A pump's rotor floats in magnets. If they fail, its shaft lands in a dry ball bearing at the top of a fixed column. This part holds down that bearing's outer ring. The datum is the column's top face.

- The outer ring is 55 mm outside and about 48 mm inside, and stands 0.2 mm above the datum. Balls and inner ring must stay free to turn.
- The column's face runs from 55 to 70 mm across. It has three M3 threads, evenly spaced on a 62 mm circle.
- The rotor spins close overhead: stay within 4 mm above the datum and 72 mm across, screws included.
- Landing loads go sideways into the column. Lengthways the bearing carries nothing, but must not creep out.
- It stands in dry nitrogen at about 1 mbar, without oil or grease.
- We need 500 a year.

A flat ring clamps the bearing evenly and leaves its middle open. It is turned from 304, which needs no plating in dry nitrogen.

The bore is 51 mm. The ring therefore bears on the outermost 2 mm of the outer ring and stays over 1 mm outside its inner edge, well away from the balls. Because the bearing stands 0.2 mm proud, the screws pull the retainer onto the bearing before it can meet the column.

The ring is 3 mm thick with three countersunk holes. Cap heads would reach 0.2 + 3 + 3 = 6.2 mm above the column and hit the rotor; flush heads end at 3.2 mm. Each countersink is about 1.7 mm deep, which leaves 1.3 mm of straight hole below it. The outside is 71 mm, so about 1.1 mm of metal remains beyond the countersinks.

The part in OpenSCAD (millimetres):

```openscad
// Upper retainer. z = 0 is its underside, 0.2 mm above the column's top face.

$fn = 192;

CLEAR_3 = 3.4;
UPPER_BEARING = [35, 55, 10];
RETAINER_T = 3;
COUNTERSINK = 6.72;
UPPER_RETAINER_SCREWS = [31, 3, 30];  // a circle of holes: radius, count, start

eps = 0.01;

module around(ring, z = 0) {
    for (i = [0 : ring[1] - 1])
        rotate([0, 0, ring[2] + 360 / ring[1] * i])
            translate([ring[0], 0, z])
                children();
}

module band(r0, r1, z0, z1) {
    translate([r0, z0])
        square([r1 - r0, z1 - z0]);
}

// 90 degree countersink and through hole, down from z = 0
module countersink_hole(r, sink_r, depth) {
    translate([0, 0, -depth - eps])
        cylinder(r = r, h = depth + 2 * eps);
    translate([0, 0, r - sink_r])
        cylinder(r1 = r, r2 = sink_r + eps, h = sink_r - r + eps);
}

bearing = UPPER_BEARING;
screws = UPPER_RETAINER_SCREWS;

difference() {
    // bears on the outer ring only
    rotate_extrude()
        band(bearing[1] / 2 - 2, screws[0] + 4.5, 0, RETAINER_T);
    around(screws, RETAINER_T)
        countersink_hole(CLEAR_3 / 2, COUNTERSINK / 2, RETAINER_T);
}
```
